- In a floor robot, dusty air passes from a fixed frame into a removable dust container. This part seals the joint.
- Datum: the centre of the air opening.
- Frame: flat, 86 mm wide, with an opening of 62 x 17 mm, corners 3 mm. A rubber collar round the opening stands out 1.1 mm and is 0.8 mm thick. The part stays on the frame.
- Container: flat wall with an inlet of 60 x 17 mm, parallel to the frame and 3.2 mm away when home. It arrives square to the frame and leaves the same way, about once a day.
- The part reaches the container through a notch in a wall, 76 mm wide, whose floor is 15.7 mm below the datum.
- Suction up to 3.3 kPa; fine dust.
- The container is held by a light thumb latch, so the seal must not push hard.
- 50,000 a year.

Because the container closes face-on, nothing scrapes along the seal, and a soft foam ring will do. A harder rubber ring would need more force than a thumb latch should hold. I cut it from sheet on a steel-rule die.

The foam is 4.5 mm thick and is squeezed to 3.2, by 29 %. That takes up small errors in the position and angle of the container's wall.

Outside, the ring measures 75 x 30 mm, which just passes the notch. Its opening is 65 x 20, so the sealing land is 5 mm wide all round. The inner edge stands back 1.5 mm from the frame's opening, which clears the rubber collar by 0.4 mm.

CAD program (FreeCAD, mm):

```python
"""Throat gasket."""

import FreeCAD as App
import Part
from FreeCAD import Vector

THROAT_W = 62
THROAT_H = 17
GASKET_T = 4.5  # soft foam, squeezed by about 30 %


def throat(grow=0):
    w, h = THROAT_W / 2 + grow, THROAT_H / 2 + grow
    box = Part.makeBox(2 * w, 2 * h, GASKET_T, Vector(-w, -h, 0))
    upright = [e for e in box.Edges if e.BoundBox.ZLength > GASKET_T / 2]
    return box.makeFillet(3 + grow, upright)


gasket = throat(6.5).cut(throat(1.5))

result = gasket
Part.show(result)
```
